This is the hard back cover of the longest segment of a robot thumb, over a small circuit board and its leads.

Datum: the root hinge; z runs to the tip and the back is +y.
1. The frame is 17.8 mm wide, with its back at y = 9 and M1.6 threads in both sides at y = 6.6, z = 16.
2. Hinge caps: 18.5 mm across at z = 0, and 12.8 mm at z = 49.5.
3. A rubber pad, 20.2 mm wide, covers the front up to y = 6.5. It is notched round each of those threads, to 2.3 mm radius and open to the back.
4. A flexible sleeve over the thumb's root is stuck round pad and cover with a peelable glue from z = 16.5 to 19. Its opening reaches back to y = 18, with corners of 5.5 mm radius. It needs a smooth band there.
5. At the outer hinge the next segment's cover starts at only y = 6.8, and a tall step there would catch on things.
6. Removable for service; indoors; 300 a year.

The sleeve's opening fixes the section: 20.2 mm wide at the seam, a crown at y = 18 and 5.5 mm corners. PC-ABS is moulded to it with a 1.05 mm wall, which leaves ample height over the board.

That crown would end in a cliff of 11 mm at the outer hinge. So the back comes down there to y = 8.6 over the last 4 mm, behind a rounding of 9 mm radius, and the step left to the next cover is 1.8 mm. The inside follows the same slope. A shallow dimple marks the slope, 2.6 mm across and 0.2 mm deep. Its upper flank keeps 5.6° of draft; at 0.4 mm deep it would lean 11° against the mould's opening, an undercut of 0.04 mm.

The frame's threads lie right at the seam. A round tab, 2.3 mm in radius, therefore drops below the rim on each side to hold the screw. The heads are countersunk flush, because the sleeve's collar lies partly over them.

The rim lies so far back, and ends so far short of the hinges, that it passes both caps without notches. Sides lean 1.5°, and ends and tabs 3°, for a mould that parts along the rim.

The model, in CadQuery:

```python
"""Metacarpal shell."""

import math
import cadquery as cq

SCREW_HEAD, SCREW_CLEAR = 3, 1.8  # ISO 7046 M1.6
LENGTH, HALF, SEAM, SHELL, SHELL_R, START = 49.5, 10.1, 6.5, 18, 5.5, 10.5
SCREW = (6.6, 16)
BROW_Y, BROW_RUN, BROW_R = 8.6, 4, 9
DIMPLE = (2.6, 0.2, 0.25)  # dimples shallow enough to leave the mould
SHELL_WALL = 1.05
SEAM_GAP = 0.1
DRAFT = 1.5
SHUT_DRAFT = 3  # of the skins' ends, notches and tabs, where the halves of their moulds shut on each other
FAR = 40


def tan(a):
    return math.tan(math.radians(a))


def arch(half, crown, r, z0, z1):
    """A skin's body: drafted sides from past the seam up to a flat crown."""
    low = SEAM - 6
    u0 = half - (low - SEAM) * tan(DRAFT)
    u1 = half - (crown - SEAM) * tan(DRAFT)
    return (
        cq.Workplane("XY", origin=(0, 0, z0))
        .polyline([(-u0, low), (u0, low), (u1, crown), (-u1, crown)])
        .close()
        .extrude(z1 - z0)
        .edges("|Z and >Y")
        .fillet(r)
    )


def brow(edge, wall=0):
    """What the shell's back loses where it comes down to the end at z = edge; with a wall, what its inside loses."""
    crown = SHELL - wall + 0.02
    low = BROW_Y if wall else BROW_Y - 2
    slope = BROW_RUN / (SHELL - BROW_Y)

    def z(y):
        return edge - (slope * (y - BROW_Y) + wall * math.hypot(1, slope))

    return (
        cq.Workplane("YZ")
        .polyline([
            (crown, edge - FAR / 2),
            (crown, z(crown)),
            (low, z(low)),
            (low - 0.1, edge + 5),
            (FAR, edge + 5),
            (FAR, edge - FAR / 2),
        ])
        .close()
        .extrude(FAR, both=True)
        .edges(cq.selectors.NearestToPointSelector((0, crown, z(crown))))
        .fillet(BROW_R - wall)
    )


start, stop = START - 1, LENGTH - 2

# Outside, between drafted ends
lean = FAR * tan(SHUT_DRAFT)
y = SHELL + 1
ends = (
    cq.Workplane("YZ")
    .polyline([(y, start), (y - FAR, start - lean), (y - FAR, stop + lean), (y, stop)])
    .close()
    .extrude(FAR, both=True)
)
outer = arch(HALF, SHELL, SHELL_R, -5, LENGTH + 5).intersect(ends).cut(brow(stop))

# Dimple in the brow
d, depth, place = DIMPLE
rise = SHELL - BROW_Y
out = (d * d / 8 / depth - depth / 2) / math.hypot(BROW_RUN, rise)
dimple = (
    cq.Workplane("XY")
    .sphere(d * d / 8 / depth + depth / 2)
    .translate((0, BROW_Y + rise * place + BROW_RUN * out, stop - BROW_RUN * place + rise * out))
)
outer = outer.cut(dimple)

# Inside
hollow = arch(
    HALF - SHELL_WALL, SHELL - SHELL_WALL, SHELL_R - SHELL_WALL, -FAR, 2 * FAR
).cut(brow(stop, SHELL_WALL))

# All that lies behind the rim, with the tabs round the screws
rim = SEAM + SEAM_GAP
behind = (
    cq.Workplane("XY")
    .box(2 * FAR, FAR - rim, 3 * FAR, centered=False)
    .translate((-FAR, rim, -FAR))
)
tabs = (
    cq.Workplane("YZ")
    .center(SCREW[0] + SEAM_GAP, SCREW[1])
    .circle(2.3)
    .extrude(FAR, both=True)
)

result = outer.cut(hollow).intersect(behind.union(tabs))

# Countersunk screw holes
lead = (SCREW_HEAD - SCREW_CLEAR) / 2
for s in (-1, 1):
    screw = (
        cq.Workplane("XY", origin=(s * HALF, *SCREW))
        .polyline([
            (0, 0),
            (0, SCREW_HEAD / 2),
            (-s * lead, SCREW_CLEAR / 2),
            (-s * 2, SCREW_CLEAR / 2),
            (-s * 2, 0),
        ])
        .close()
        .revolve(360, (0, 0, 0), (1, 0, 0))
    )
    result = result.cut(screw)
```
